Turning the razor's knob has to move a rod up and down; this part does the converting. It must not turn itself. Heights are from the knob's shoulder, positive toward the head, with the razor locked.

The knob has a two-start internal thread, 8 mm with a 2 mm lead and a 6.9 mm minor diameter, from -1.8 to its top face at 5.2 mm. Below the thread its bore is 10.5 mm. The rod is 4.0 mm with flats 2.8 mm apart that start at 7.4 mm and run tailward. The sleeve pushes on that shoulder to open the razor. A spring, 6.4 mm outside and 4.8 mm inside, presses up against the sleeve at -8.3 mm with 22 N.

Travel is 5.5 mm, in a 9.9 mm socket that narrows to 8.5 mm at 12.2 mm. The part must stop against the knob at one end and that shoulder at the other, each time with up to 250 N and 0.3 N m. Wet; 200,000 a year.

A collar at the head end can serve both stops. It is 9.4 mm across and 1.5 mm thick: its lower face lands on the knob, its upper face on the socket's shoulder. The sleeve is 15 mm long, which puts its foot on the spring.

It is turned from C360 brass with the two-start thread, whose crests are 0.1 mm under size for running play. A relief 3.15 mm long lets the thread run out below the collar. When locked, 3.85 mm of thread is engaged, and 250 N shears it at 250 / 64 mm² = 4 MPa.

The rod's flats run in a broached slot of 4.1 x 2.9 mm. Only the top 3 mm is slotted; below it the bore is 5.1 mm, which keeps the broach's work short. The 4 mm rod can't enter the slot above its flats, so that shoulder is what the sleeve pushes.

The weakest section is the relief, 6.5 mm outside and 5.1 mm inside: 250 / 12.8 = 20 MPa.

CAD program (CadQuery, mm):

```python
"""Drive sleeve. z = 0 is the collar's upper face, 6.7 mm above the knob's shoulder when locked; +z is toward the head."""

from math import radians, tan
import cadquery as cq

PLAY = 0.1  # running clearance
EDGE_BREAK = 0.3
ROD_D = 4
ROD_FLATS = 2.8
DRIVE_THREAD, DRIVE_PITCH, DRIVE_STARTS, DRIVE_MINOR = 8, 1, 2, 6.9
DRIVE_FLANK, DRIVE_TIP = 30, 0.22
DRIVE_L, DRIVE_COLLAR_D, DRIVE_COLLAR_L, DRIVE_RELIEF_D, DRIVE_RELIEF_L, DRIVE_SLOT_L, DRIVE_BORE = 15, 9.4, 1.5, 6.5, 3.15, 3, 5.1
LEAD = DRIVE_PITCH * DRIVE_STARTS


def drive_grooves(root, crest, z, length):
    """Turns of the two-start thread's groove, from level z upward."""
    narrow = DRIVE_TIP / 2
    wide = narrow + abs(crest - root) * tan(radians(DRIVE_FLANK))
    turn = (
        cq.Workplane("XZ")
        .polyline([(root, -narrow), (root, narrow), (crest, wide), (crest, -wide)])
        .close()
        .sweep(cq.Wire.makeHelix(LEAD, LEAD, root), isFrenet=True)
    )
    return [turn.translate((0, 0, z + k * DRIVE_PITCH)) for k in range(-DRIVE_STARTS - 1, int(length / DRIVE_PITCH) + 1)]


DRIVE_SLOT, DRIVE_CREST, DRIVE_ROOT = (ROD_D + PLAY, ROD_FLATS + PLAY), DRIVE_THREAD - PLAY, DRIVE_MINOR - PLAY
DRIVE_OUTSIDE = [(DRIVE_COLLAR_D / 2, 0), (DRIVE_COLLAR_D / 2, -DRIVE_COLLAR_L),
                 (DRIVE_RELIEF_D / 2, -DRIVE_COLLAR_L), (DRIVE_RELIEF_D / 2, -DRIVE_COLLAR_L - DRIVE_RELIEF_L),
                 (DRIVE_CREST / 2, -DRIVE_COLLAR_L - DRIVE_RELIEF_L),
                 (DRIVE_CREST / 2, 2 * EDGE_BREAK - DRIVE_L), (DRIVE_CREST / 2 - 2 * EDGE_BREAK, -DRIVE_L)]

drive = (
    cq.Workplane("XZ")
    .polyline([(0, 0), *DRIVE_OUTSIDE, (DRIVE_BORE / 2, -DRIVE_L), (DRIVE_BORE / 2, -DRIVE_SLOT_L), (0, -DRIVE_SLOT_L)])
    .close()
    .revolve(360, (0, 0, 0), (0, 1, 0))
)
for groove in drive_grooves(DRIVE_ROOT / 2, DRIVE_THREAD / 2, -DRIVE_L, DRIVE_L - DRIVE_COLLAR_L - DRIVE_RELIEF_L):
    drive = drive.cut(groove)
drive = drive.cut(cq.Workplane("XY").rect(*DRIVE_SLOT).extrude(-DRIVE_L))

result = drive
```
